Please design the fixed shell of a robot wrist's gear unit. Heights run up the roll axis from the wrist's centre.

- 72 to 78: shaft seal 132 x 142 x 6, on a 132 mm tube that reaches height 80.
- 84 to 100: bearing 110 x 140 x 16, held from above by a nut M144 x 1.5, 8 high.
- 109: a ring with pinion bushes, outside 185.94; four M6 at radius 82, ±76° and ±125°; 6 mm pin at radius 82, 180°.
- 172: cover plate, 208 across, with a 185.94 spigot 2 deep; six M4 at radius 98, ±14°, ±75°, ±135°; 6 mm pin at radius 98.5, 180°.

Pinions reach radius 91.5. Six M8 x 110 screws at radius 83, ±27°, ±95°, ±150°, enter from below with heads seated at height 97. Grease must be renewable. Tilting load 200 Nm; solvent booth; 100 a year.

Everything inside is round and shares one axis, so I turn the housing from 6061 tube. Seal pocket, bearing seat and gear room then come out concentric.

The gear room has a radius of 93, 1.5 mm outside the pinions' tips. The outside matches the cover plate at 104, which leaves an 11 mm wall for the plate's M4 threads. Below, the outside tapers to radius 87 at the seal end, where nothing needs the width.

The bearing is pressed in from above, into a seat 0.02 mm under its size, onto a shoulder at height 84. The nut's thread is larger than the bearing, so the bearing passes through it. Under the shoulder, a lip of radius 67 clears the turning tube by 1 mm.

The long M8 screws clamp through a 12 mm floor. Scallops in the taper make room for their heads and a key. Each screw's 9 mm hole leads from the booth into the gear room, with a gap of 0.5 mm round the shank, and a dry head wouldn't surely keep solvent out and grease in. So I have each head bedded in an anaerobic flange sealant that withstands the booth's solvents. Whenever a screw has been out, its head and seat are wiped clean and bedded afresh. Four M10 grease holes are spread round the gear room, so one can fill while another vents.

The model, in build123d:

```python
"""Wrist housing."""

import math
from dataclasses import dataclass, replace
from build123d import *

X = Vector(1, 0, 0)
Z = Vector(0, 0, 1)
BASE = Location()
LEAD_IN = 0.5
PITCH = {3: 0.5, 4: 0.7, 5: 0.8, 6: 1, 8: 1.25, 10: 1.5, 12: 1.75, 16: 2, 20: 2.5}
CLEARANCE = {3: 3.4, 4: 4.5, 5: 5.5, 6: 6.6, 8: 9, 10: 11, 12: 13.5, 16: 17.5, 20: 22}  # ISO 273, medium
COUNTERBORE = {4: 8.5, 5: 9.5, 6: 11.5, 8: 15, 10: 18, 12: 21, 16: 26, 20: 36}
WASHER = {10: (10.5, 20, 2), 12: (13, 24, 2.5), 16: (17, 30, 3)}  # ISO 7089, 300 HV: bore, outside, thickness
WITNESS = (4, 2)  # diameter and depth of the holes that stand in line across a joint when its axis is at zero
CUT = Mode.SUBTRACT


def frame(origin, z, x):
    return Location(Plane(origin, x_dir=x, z_dir=z))


def polar(r, angle):
    return r * math.cos(math.radians(angle)), r * math.sin(math.radians(angle))


def outline(circles, inset=0):
    """The face inside a band drawn round circles (x, y, r), counter-clockwise."""
    if len(circles) == 1:
        x, y, r = circles[0]
        return Face(Wire.make_circle(r - inset, Plane((x, y, 0))))
    pairs = list(zip(circles, circles[1:] + circles[:1]))
    normals = [math.degrees(math.atan2(b[1] - a[1], b[0] - a[0]) - math.acos((a[2] - b[2]) / math.dist(a[:2], b[:2]))) for a, b in pairs]

    def rim(circle, angle):
        return Vector(circle[:2]) + Vector(polar(circle[2] - inset, angle))

    edges = []
    for k, (a, b) in enumerate(pairs):
        middle = normals[k - 1] + (normals[k] - normals[k - 1]) % 360 / 2
        edges.append(Edge.make_three_point_arc(rim(a, normals[k - 1]), rim(a, middle), rim(a, normals[k])))
        edges.append(Edge.make_line(rim(a, normals[k]), rim(b, normals[k])))
    return Face(Wire(edges))


def prism(place, circles, z0, z1, inset=0):
    return Solid.extrude(place * Pos(0, 0, z0) * outline(circles, inset), Plane(place).z_dir * (z1 - z0))


def rod(place, r, z0, z1):
    return Solid.make_cylinder(r, z1 - z0, Plane(place).offset(z0))


def spun(place, profile):
    """A body of revolution about the place's z; a third number rounds that corner of the profile (r, z)."""
    with BuildPart() as body:
        with BuildSketch(Plane.XZ) as section:
            add(Face(Wire.make_polygon([point[:2] for point in profile])))
            for point in profile:
                if len(point) > 2:
                    fillet(section.vertices().sort_by_distance((*point[:2], 0))[0], point[2])
        revolve(axis=Axis.Z)
    return place * body.solid()


def chamfered(profile):
    """A turned profile (r, z), counter-clockwise, with a lead-in at each square outside corner."""
    points = []
    for k, point in enumerate(profile):
        a, b = Vector(profile[k - 1]) - Vector(point), Vector(profile[(k + 1) % len(profile)]) - Vector(point)
        if point[0] > 0 and abs(a.dot(b)) < 1e-6 and a.cross(b).Z < 0 and min(a.length, b.length) >= 1.4:
            points += [tuple(Vector(point) + way.normalized() * LEAD_IN)[:2] for way in (a, b)]
        else:
            points.append(point)
    return points


def ring_profile(bore, outside, z0, z1):
    return (bore / 2, z0), (outside / 2, z0), (outside / 2, z1), (bore / 2, z1)


def turned(profile):
    return spun(BASE, chamfered(profile))


@dataclass(frozen=True)
class Bolts:
    """Screws through one joint face; z of the place points toward their heads."""
    place: Location
    points: tuple
    size: int
    length: int
    grip: float
    standard: str = "ISO4762"
    washers: bool = False

    @property
    def seat(self):
        """Diameter of the counterbores or spot faces."""
        return WASHER[self.size][1] + 2 if self.washers else COUNTERBORE[self.size]

    @property
    def depth(self):
        """Of the tapped holes."""
        return self.length - self.grip + 2 * PITCH[self.size]

    def on(self, place):
        return replace(self, place=place * self.place)


@dataclass(frozen=True)
class Dowels:
    """Pins that stand half in each piece of a joint; the place lies in the joint face."""
    place: Location
    points: tuple
    d: int
    length: int
    pull: int = 0  # the thread in a pull dowel's outer end
    diamond: bool = False  # the last pin only clocks the joint: its head is relieved toward the first or, if it stands alone, toward the register

    @property
    def depth(self):
        return self.length / 2 + 2

    def on(self, place):
        return replace(self, place=place * self.place)


@dataclass(frozen=True)
class Thread:
    """A turned fine thread from its open end to its relief groove."""
    d: float
    start: float
    end: float
    male: bool
    relief: float = 3
    pitch: float = 1.5
    groove: float = 1.2


def holes(place, points, d, z0, z1):
    add([rod(place * Pos(*point), d / 2, z0, z1) for point in points], mode=CUT)


def tapped(bolts, through=0):
    holes(bolts.place, bolts.points, bolts.size, -(through or bolts.depth), 0)


def drilled(bolts, sink=0):
    """Clearance holes, and counterbores or spot faces that rise by sink from the heads' seats."""
    holes(bolts.place, bolts.points, CLEARANCE[bolts.size], 0, bolts.grip)
    if sink:
        holes(bolts.place, bolts.points, bolts.seat, bolts.grip, bolts.grip + sink)


def reamed(*patterns):
    for pins in patterns:
        holes(pins.place, pins.points, pins.d, -pins.depth, pins.depth)


def radial(r, z, angle):
    """A place on a round wall, z outward."""
    return Rot(0, 0, angle) * frame((r, 0, z), X, Z)


def witnessed(*marks):
    add([rod(mark, WITNESS[0] / 2, -WITNESS[1], 2) for mark in marks], mode=CUT)


def relieved(thread):
    z0, z1 = sorted((thread.end, thread.end + math.copysign(thread.relief, thread.end - thread.start)))
    diameters = sorted((thread.d, thread.d + 2 * thread.groove * (-1 if thread.male else 1)))
    add(spun(BASE, ring_profile(*diameters, z0, z1)), mode=CUT)


BEARINGS = {"6711": (55, 68, 7), "6811": (55, 72, 9), "6813": (65, 85, 10), "6815": (75, 95, 10),
            "6817": (85, 110, 13), "6818": (90, 115, 13), "6822": (110, 140, 16), "6904": (20, 37, 9)}  # bore, outside, width
SEAT = {number: (outside - 0.02) / 2 for number, (_, outside, _) in BEARINGS.items()}  # radii, M6
WRIST_TOP = 188  # height of the gear unit's mounting face on the arm, above the wrist's centre
WRIST_SCREW_POINTS = tuple(polar(83, side * angle) for side in (-1, 1) for angle in (27, 95, 150))
WRIST_R = 104
GEAR_ROOM = (93, 109, 172)  # radius, floor, top
WRIST_HOUSING = ((71, 72), (87, 72), (WRIST_R, 128), (WRIST_R, GEAR_ROOM[2]), (GEAR_ROOM[0], GEAR_ROOM[2]), (GEAR_ROOM[0], GEAR_ROOM[1]), (72, GEAR_ROOM[1]),
                 (72, 99), (SEAT["6822"], 99), (SEAT["6822"], 84), (67, 84), (67, 78), (71, 78))
HOUSING_THREAD = Thread(144, GEAR_ROOM[1], 102, False)
WRIST_BOLTS = Bolts(frame((0, 0, WRIST_TOP), -Z, X), WRIST_SCREW_POINTS, 8, 110, 91)  # their heads are bedded in flange sealant, which shuts the gear room off the booth
WRIST_SCALLOPS = tuple(((x, y, 8), (1.3 * x, 1.3 * y, 10)) for x, y in WRIST_SCREW_POINTS)  # for their heads
GREASE_PLUGS = tuple(Bolts(radial(WRIST_R - 0.5, 146, angle), ((0, 0),), 10, 10, 0, "ISO4026") for angle in (-122, -40, 40, 122))
HOUSING_MARK = frame((-78, 0, WRIST_HOUSING[0][1]), -Z, X)
WRIST_PLATE_BOLTS = Bolts(Pos(0, 0, GEAR_ROOM[2]), tuple(polar(98, angle) for angle in (-135, -75, -14, 14, 75, 135)), 4, 20, 11)  # they keep the gear room shut off the arm
WRIST_PLATE_DOWEL = Dowels(WRIST_PLATE_BOLTS.place, ((-98.5, 0),), 6, 16)
NEEDLE = (12, 16, 10)  # HK 1210: bore, outside, width
PINION_RING_BOLTS = Bolts(Pos(0, 0, GEAR_ROOM[1]), tuple(polar(82, angle) for angle in (-125, -76, 76, 125)), 6, 20, NEEDLE[2])
PINION_RING_DOWEL = Dowels(PINION_RING_BOLTS.place, ((-82, 0),), 6, 16)

with BuildPart() as housing:
    add(turned(WRIST_HOUSING))
    relieved(HOUSING_THREAD)
    drilled(WRIST_BOLTS)
    add([prism(WRIST_BOLTS.place, scallop, WRIST_BOLTS.grip, WRIST_TOP) for scallop in WRIST_SCALLOPS], mode=CUT)
    for plug in GREASE_PLUGS:
        holes(plug.place, plug.points, plug.size, -12, 1)
    tapped(PINION_RING_BOLTS)
    tapped(WRIST_PLATE_BOLTS)
    reamed(PINION_RING_DOWEL, WRIST_PLATE_DOWEL)
    witnessed(HOUSING_MARK)

result = housing.part
```
